Each wheel of a pipe rotator stands on one of these; 600 are needed a year.
- It passes through two frame plates, 10 mm thick with reamed 25 mm holes. Their outer faces are 90 mm apart, and some frames come out slightly over size.
- Between the plates lies the wheel's sleeve: bore 25 mm, length 68.5.
- Load: 7 kN across the middle. The pin doesn't turn under power.
- The drive roller presses on the tyre with about 2.5 kN, even with no pipe on the wheels. To move a wheel, the operator first lets the roller down with a spanner, then pulls the pin out to the front and pushes it back by hand, without tools. Sleeve and holes may then be up to 2.5 mm out of line.
- It must not work its way out.
- Behind the rear plate there is 35 mm before the motor.
- Dust and spatter.

Taken as a single load in the middle with supports at the plates' centres, 7 kN bends the pin with 3.5 kN × 40 mm = 140 N m. A 24.95 mm section has 1525 mm³, so the stress is 92 MPa, easy for C45. Once the roller is let down, the 0.05 mm of play in the holes lets it slide by hand. Under the roller's 2.5 kN it would not: at a friction of 0.15 the plates alone hold it with nearly 0.4 kN.

It is turned from bar. A plain 30 mm head, 6 thick, stops it at the front plate and gives a grip. The rear end tapers for 8 mm at 20°, which lets it find a hole 2.9 mm off centre.

Behind the rear plate a 4.5 mm cross hole takes an R-clip, which needs no tool. Its centre is 94.7 mm from the head: 90 over the plates, a 2 mm washer, 0.7 of play and half the 4 mm wire. On an oversize frame a thinner washer makes up the difference. The pin ends 19 mm behind the plate.

CAD program (CadQuery, mm):

```python
"""Axle pin."""

import math
import cadquery as cq

UPRIGHT_T, UPRIGHT_GAP = 10, 70
UPRIGHT_FACE = UPRIGHT_GAP / 2 + UPRIGHT_T
LEAD_IN = 0.5
PIN_HOLE, PIN_HEAD_D, PIN_HEAD_L = 25, 30, 6
PIN_D = PIN_HOLE - 0.05
NOSE_L, NOSE_ANGLE = 8, 20  # finds the sleeve and the rear hole from 3 off centre
NOSE_DROP = NOSE_L * math.tan(math.radians(NOSE_ANGLE))
COTTER_WIRE, COTTER_HOLE, COTTER_SINK, COTTER_PLAY, COTTER_LAND = 4, 4.5, 5.5, 0.7, 6  # R-clip, a spring cotter to DIN 11024
BACKING = (25, 35, 2)  # DIN 988 support washer: bore, outside, thickness; on a frame over size, a thinner one goes under the R-clip
COTTER_AT = 2 * UPRIGHT_FACE + BACKING[2] + COTTER_PLAY + COTTER_WIRE / 2
PIN_L = COTTER_AT + COTTER_LAND + NOSE_L
CENTRE_D, CENTRE_ANGLE = 5, 60  # centre hole in the rear end


def centre_depth():
    return CENTRE_D / 2 / math.tan(math.radians(CENTRE_ANGLE / 2))


pin = (
    cq.Workplane("XZ")
    .polyline(
        [
            (0, -PIN_HEAD_L),
            (PIN_HEAD_D / 2 - LEAD_IN, -PIN_HEAD_L),
            (PIN_HEAD_D / 2, -PIN_HEAD_L + LEAD_IN),
            (PIN_HEAD_D / 2, 0),
            (PIN_D / 2, 0),
            (PIN_D / 2, PIN_L - NOSE_L),
            (PIN_D / 2 - NOSE_DROP, PIN_L),
            (CENTRE_D / 2, PIN_L),
            (0, PIN_L - centre_depth()),
        ]
    )
    .close()
    .revolve(360, (0, 0), (0, 1))
)

for side in (-1, 1):
    plane = cq.Plane((side * PIN_D / 2, 0, COTTER_AT), xDir=(0, 1, 0), normal=(side, 0, 0))
    pin = pin.copyWorkplane(cq.Workplane(plane)).cskHole(COTTER_HOLE, COTTER_SINK, 90, depth=PIN_D / 2)

result = pin
```
